- Purpose: ties two steel seat tubes to an aluminium side rail, on each side of a wheelchair seat that lifts its user to standing.
- Measured from the knee axis: s along the rail, n behind its line.
- Tubes: 60 × 30 mm steel box, square to the rail, centred at s 130 and 316, covering n 5 to 35. They end 8 mm short of the rail's inner face.
- Rail: 12 mm thick, up to n 30; it can be drilled and is reached from outside. It must come off for repair.
- The seat pan lies at n 5; nothing may stand ahead of that.
- Worst load per side: 4,200 N at s 96, square to the rail, from the lift.
- 200 a year.

Steel tubes cannot be welded to an aluminium rail, so a steel bar goes between them: the tubes are welded to it, and the rail is screwed on from outside.

It is laser-cut from 8 mm S355, which fills the gap. It runs from s 100 to 346, the outer edges of both tubes, so each tube end lands on it over its full 60 mm. It starts at n 5, flush with the tubes under the pan, and is 27 mm wide.

The lift pushes at s 96, well off the middle of the joint. Eight M6 screws at 31 mm pitch spread that turning moment. The end screw carries 4,200 / 8 plus about 1,440 N from the moment, roughly 2 kN, which an M6 takes in shear. The threads are tapped in the bar after welding, so no nuts have to be reached behind the tubes.

The model, in CadQuery:

```python
"""Seat side bar."""

import cadquery as cq

LUG_T = 8
SEAT_TUBE = 60
SEAT_TUBES = (130, 316)
PAN_N, SEAT_BAR_REAR, RAIL_SCREW_N = 5, 32, 15
RAIL_SCREWS = [(RAIL_SCREW_N, 115 + 31 * k) for k in range(8)]

first, last = SEAT_TUBES[0] - SEAT_TUBE / 2, SEAT_TUBES[1] + SEAT_TUBE / 2
bar = (
    cq.Workplane("XY", origin=(PAN_N, first, 0))
    .box(SEAT_BAR_REAR - PAN_N, last - first, LUG_T, centered=False)
    .edges("|Z")
    .fillet(2)
    .faces(">Z")
    .workplane(origin=(0, 0, LUG_T))
    .pushPoints(RAIL_SCREWS)
    .hole(6)  # M6
)

result = bar
```
